- The layer between an artificial foot and the floor. It softens heel strike and grips.
- It lies under a stiff metal plate, 259 mm long (from 191 mm ahead of the ankle to 68 mm behind it) and 75 mm wide, whose underside stands 8 mm above the floor.
- From 110 mm ahead of the ankle the plate curves up toward the toe on a 392 mm radius.
- The plate's underside is flat apart from two countersunk screws, flush with it.
- Wearer: 1,100 N standing, and up to about 1.2 times that, 1,300 N, on heel or forefoot at each step.
- The foot may be at most 300 x 100 mm over everything.
- Dry indoor floors; it wears and must be replaceable.
- Yearly need: 10.

Firm foam gives under the heel and still carries a standing wearer. The 8 mm under the plate is used in full, as one sheet of even thickness.

For ten a year the outline is cut flat with a knife, so no mould is needed and the edge stays square to the sheet. The toe then bends up with the plate as it is bonded. Over 8 mm at this radius the foam's faces stretch and shorten by only about 1 %, so it doesn't need forming. The outline stands 3 to 8 mm outside the plate, so a kerb or the other shoe meets foam before metal. That makes the foot 271 x 86 mm. Bonding over the whole face spreads the shear of each step, and a worn sole can be peeled off and replaced.

The part in build123d (millimetres):

```python
"""Sole. Firm foam, which cushions the heel's strike."""

from math import asin, atan2, cos, degrees, dist, radians, sin
from build123d import *

def polar(r, angle, about=(0, 0)):
    return about[0] + r * cos(radians(angle)), about[1] + r * sin(radians(angle))


SOLE = [(-4, 50, 23), (5, 10, 50), (-166, -45, -120), (-6, -135, 54), (-24, -164, 34), (-2, -182, 13), (-60, -122, 86),
        (104, -55, -82), (-20, 15, 45)]
SOLE_T = 8
BALL_Y = -110
TOE_SPRING_R = 400


def loop(circles, grow=0):
    """The face inside a band that runs anticlockwise round circles (x, y, r), grown all round."""
    circles = [(x, y, r + grow) for x, y, r in circles]
    normals = [degrees(atan2(b[1] - a[1], b[0] - a[0]) + asin((a[2] - b[2]) / dist(a[:2], b[:2]))) - 90
               for a, b in zip(circles, circles[1:] + circles[:1])]
    with BuildSketch() as sketch:
        with BuildLine():
            for k, (x, y, r) in enumerate(circles):
                arrives, leaves, before = normals[k - 1], normals[k], circles[k - 1]
                sweep = (leaves - arrives) % 360 if r > 0 else -((arrives - leaves) % 360)
                Line(polar(before[2], arrives, before), polar(r, arrives, (x, y)))
                ThreePointArc(*[polar(r, arrives + sweep * f, (x, y)) for f in (0, 0.5, 1)])
        make_face()
    return sketch.sketch


def slab(sketch, z0, z1, mode=Mode.ADD, plane=Plane.XY):
    """Extrudes a sketch between two heights over a plane."""
    extrude(plane.offset(z0) * sketch, amount=z1 - z0, dir=plane.z_dir, mode=mode)


def toe_band(low, high):
    """In the side view, a layer of the foot between two heights: flat behind the ball, curving up to the toe."""
    arc = lambda z: [polar(TOE_SPRING_R - z, a, (BALL_Y, TOE_SPRING_R)) for a in (270, 262, 254)]
    with BuildSketch() as sketch:
        with BuildLine():
            ThreePointArc(*arc(low))
            ThreePointArc(*arc(high))
            Line(arc(low)[-1], arc(high)[-1])
            Polyline(arc(low)[0], (100, low), (100, high), arc(high)[0])
        make_face()
    return sketch.sketch


with BuildPart() as part:
    slab(toe_band(0, SOLE_T), -70, 70, plane=Plane.YZ)
    slab(loop(SOLE), 0, 40, Mode.INTERSECT)
    under_toes = part.faces().filter_by(GeomType.CYLINDER).sort_by(SortBy.AREA)[-2:].sort_by(Axis.Z)[0]
    split(bisect_by=Plane.XZ.offset(-BALL_Y), keep=Keep.BOTTOM)
    thicken(under_toes, -SOLE_T)  # its edge stays square to the sheet

result = part.part
```
